- Cross-frame in the belly of a 150 kg drone. It passes landing loads from the front legs into the thin plastic hull.
- Datum: centre line, heights above the ground.
- Hull, inside face: half width 210 mm at height 440, 197 at 378, 159 at 300; lowest point 244.
- A plywood floor lies on top, with its underside at 440.
- Behind it stands a 20 mm aluminium beam that joins both legs. It has M6 threads at x ±58, height 299, and x ±30, height 375, and a 64 mm bore at height 338.
- Load: 1240 N upward, at worst all from one foot 305 mm off centre.
- Damp air, some vibration.
- 40 a year.

The load arrives at four screws and has to leave along the whole edge of a thin skin, so I want a light plate with a broad edge to bond. Plywood 9 mm thick gives that, laser-cut to the hull's inside with 0.12 mm for adhesive, then varnished against damp, except on its outer edge and where the beam sits: these stay bare, since adhesive on varnish holds no better than the varnish.

One foot landing first twists the joint by 1240 × 0.305 = 378 N m. On the screws alone, with their share of the 1240 N added, the worse of the lower holes would press the wood with about 39 MPa, which is too near its limit. The face round them therefore stays plain, so that the beam can be bonded on as well. The holes are 6.4 mm.

Weight comes out where little load runs: two 76 mm holes at x ±130, and one of 56 mm inside the beam's bore. At least 20 mm of wood remains between the outer holes and every edge.

CAD program (OpenSCAD, mm):

```openscad
// Leg frame.

$fn = 96;

HULL_WALL = 2.5;
BOND = 0.05;  // a bond line
FIT = 0.12;  // between a skin and the frame or rib bonded into it
WING_Z = 575;  // the chine rises from the nose to the wing's chord plane
NOSE_Z = 410;
DECK_END = 1140;
HULL_END = 1770;
COWL_END = 2010;
// station, half width, belly, crown
FUSELAGE = [
    [0, 14, 403, 418], [6, 32, 396, 426], [22, 60, 385, 439], [55, 96, 369, 460],
    [110, 134, 351, 493], [200, 171, 328, 547], [320, 198, 300, 618], [450, 213, 274, 687],
    [600, 219, 250, 728], [750, 220, 241, 732], [900, 220, 243, 711], [DECK_END, 220, 253, 660],
    [1340, 220, 260, 642], [1600, 213, 268, 628], [HULL_END, 191, 282, 611], [1850, 178, 292, 598],
    [1930, 164, 311, 578], [COWL_END, 147, 340, 550]
];
HULL_FULL = 2.9;
HULL_LEAN = 0.07;
LEG_Y = 735;
LEG_THICKNESS = 9;
PLY = 6;
FLOOR_Z = 446;
BEAM_BORE = [338, 64];  // height, diameter
BEAM_SCREWS = [[58, 299], [30, 375]];
CURVE_STEPS = 12;  // facets between two points of a curve

// Running totals, from 0.
function running(steps) =
    [for (i = 0, s = 0; i <= len(steps); s = s + (i < len(steps) ? steps[i] : 0), i = i + 1) s];

// The interval of a rising run that holds s.
function span(run, s) =
    min(max(len([for (r = run) if (r <= s) r]) - 1, 0), len(run) - 2);

// A cubic from a to b with end slopes p and q.
function hermite(a, b, p, q, t) =
    (1 + 2 * t) * pow(1 - t, 2) * a + t * pow(1 - t, 2) * p
    + t * t * (3 - 2 * t) * b + t * t * (t - 1) * q;

// Rows at even steps, on curves that pass through the given ones and never overshoot them.
function eased(rows, count) =
    let (
        last = len(rows) - 1,
        steps = [for (i = [0:last - 1]) norm(rows[i + 1] - rows[i])],
        rates = [for (i = [0:last - 1]) (rows[i + 1] - rows[i]) / steps[i]],
        slopes = [for (i = [0:last])
            i == 0 ? rates[0]
            : i == last ? rates[last - 1]
            : [for (c = [0:len(rows[0]) - 1])
                let (p = rates[i - 1][c], q = rates[i][c])
                p * q > 0 ? 2 * p * q / (p + q) : 0]],
        run = running(steps)
    )
    [for (i = [0:count - 1])
        let (s = i * run[last] / (count - 1), k = span(run, s), h = steps[k])
        hermite(rows[k], rows[k + 1], slopes[k] * h, slopes[k + 1] * h, (s - run[k]) / h)];

FINE_FUSELAGE = eased(FUSELAGE, 500);

function row_at(fine, y) =
    let (k = span([for (row = fine) row[0]], y))
    fine[k] + (fine[k + 1] - fine[k]) * (y - fine[k][0]) / (fine[k + 1][0] - fine[k][0]);

// Points at even steps along a run of close points.
function spread(fine, count) =
    let (
        last = len(fine) - 1,
        run = running([for (i = [0:last - 1]) norm(fine[i + 1] - fine[i])])
    )
    [for (k = [0:count])
        let (s = run[last] * k / count, i = span(run, s))
        k == count ? fine[last]
        : fine[i] + (fine[i + 1] - fine[i]) * (s - run[i]) / (run[i + 1] - run[i])];

// Close points (across, up) from a section's widest line, or a share of its height, to its crown.
function quarter(half, high, full, lean, start = 0) =
    let (first = asin(pow(start, full / 2)))
    [for (k = [0:120])
        let (t = first + k * (90 - first) / 120, r = pow(sin(t), 2 / full))
        k == 120 ? [0, high]
        : [(half - min(lean * abs(high), half / 2) * r) * pow(cos(t), 2 / full), high * r]];

// A section across y, from its left rim to its right.
function arch(y, mid, side) =
    let (other = [for (i = [len(side) - 2:-1:0]) [-side[i][0], side[i][1]]])
    [for (p = spread(concat(side, other), 18)) [p[0], y, mid + p[1]]];

function chine_z(y) = NOSE_Z + (WING_Z - NOSE_Z) * y / DECK_END;

function hull_section(y, top) =
    let (
        row = row_at(FINE_FUSELAGE, y),
        half = row[1],
        belly = row[2],
        mid = chine_z(y)
    )
    arch(y, mid, quarter(half, belly - mid, HULL_FULL, HULL_LEAN, max(mid - top, 0) / (mid - belly)));

// The direction of a line of points at point k.
function ahead(line, k) =
    let (last = len(line) - 1)
    k == 0 ? line[1] * 4 - line[0] * 3 - line[2]
    : k == last ? line[k] * 3 - line[k - 1] * 4 + line[k - 2]
    : line[k + 1] - line[k - 1];

function unit(v) = v / norm(v);

// The grid of a skin's inner face.
function inward(grid, wall) =
    let (
        count = len(grid[0]),
        columns = [for (j = [0:count - 1]) [for (row = grid) row[j]]],
        normals = [for (i = [0:len(grid) - 1])
            [for (j = [0:count - 1]) unit(cross(ahead(grid[i], j), ahead(columns[j], i)))]],
        m = floor(len(grid) / 2),
        j = floor(count / 2),
        row = grid[m],
        way = wall * sign(normals[m][j] * ((row[0] + row[count - 1]) / 2 - row[j]))
    )
    [for (i = [0:len(grid) - 1]) [for (k = [0:count - 1]) grid[i][k] + normals[i][k] * way]];

// The hull section's points, moved in to lie so far under the skin.
function inner_section(y, top, inset) =
    let (grid = inward([for (step = [-4, 0, 4]) hull_section(y + step, top)], inset))
    [for (j = [0:len(grid[0]) - 1])
        let (a = grid[0][j], p = grid[1][j], b = grid[2][j])
        p + (b - a) * ((y - p[1]) / (b[1] - a[1]))];

// Points (x, z) of a frame that clears the skin at both its faces.
function clear_of(y, thickness, top, inset) =
    let (
        front = [for (p = inner_section(y, top, inset)) [p[0], p[2]]],
        rear = [for (p = inner_section(y + thickness, top, inset)) [p[0], p[2]]],
        middle = (front[0] + front[len(front) - 1]) / 2
    )
    [for (i = [0:len(front) - 1])
        norm(front[i] - middle) <= norm(rear[i] - middle) ? front[i] : rear[i]];

// The slope at a, of the cubic through four points.
function end_slope(a, b, c, d) = (-11 * a + 18 * b - 9 * c + 2 * d) / 6;

// Slopes from point i on that keep the curvature continuous.
function smooth_slopes(p, i, c, e) =
    let (n = len(p) - 1)
    i == n ? [-end_slope(p[n], p[n - 1], p[n - 2], p[n - 3])]
    : let (
        c1 = 1 / (4 - c),
        e1 = (3 * (p[i + 1] - p[i - 1]) - e) * c1,
        rest = smooth_slopes(p, i + 1, c1, e1)
    )
    concat([e1 - c1 * rest[0]], rest);

// A smooth curve through the points.
function curve(points) =
    let (
        last = len(points) - 1,
        first = end_slope(points[0], points[1], points[2], points[3]),
        slopes = concat([first], smooth_slopes(points, 1, 0, first))
    )
    concat(
        [for (i = [0:last - 1], k = [0:CURVE_STEPS - 1])
            hermite(points[i], points[i + 1], slopes[i], slopes[i + 1], k / CURVE_STEPS)],
        [points[last]]
    );

// A frame's outline in the hull, up to top.
module frame_face(y, thickness, top) {
    intersection() {
        polygon(curve(clear_of(y, thickness, top, HULL_WALL + FIT)));
        translate([-300, top - 600]) square(600);
    }
}

// Stands an outline (x, z) at station y; its thickness runs aft.
module plate_across(y, thickness) {
    translate([0, y + thickness, 0])
        rotate([90, 0, 0])
            linear_extrude(height = thickness)
                children();
}

module beam_screws() {
    for (p = BEAM_SCREWS, side = [1, -1])
        translate([side * p[0], p[1]]) children();
}

module leg_frame() {
    plate_across(LEG_Y, LEG_THICKNESS)
        difference() {
            frame_face(LEG_Y, LEG_THICKNESS, FLOOR_Z - PLY - BOND);
            beam_screws() circle(3.2);
            translate([0, BEAM_BORE[0]]) circle(BEAM_BORE[1] / 2 - 4);
            for (side = [1, -1])
                translate([side * 260 / 2, 378]) circle(38);
        }
}

leg_frame();
```
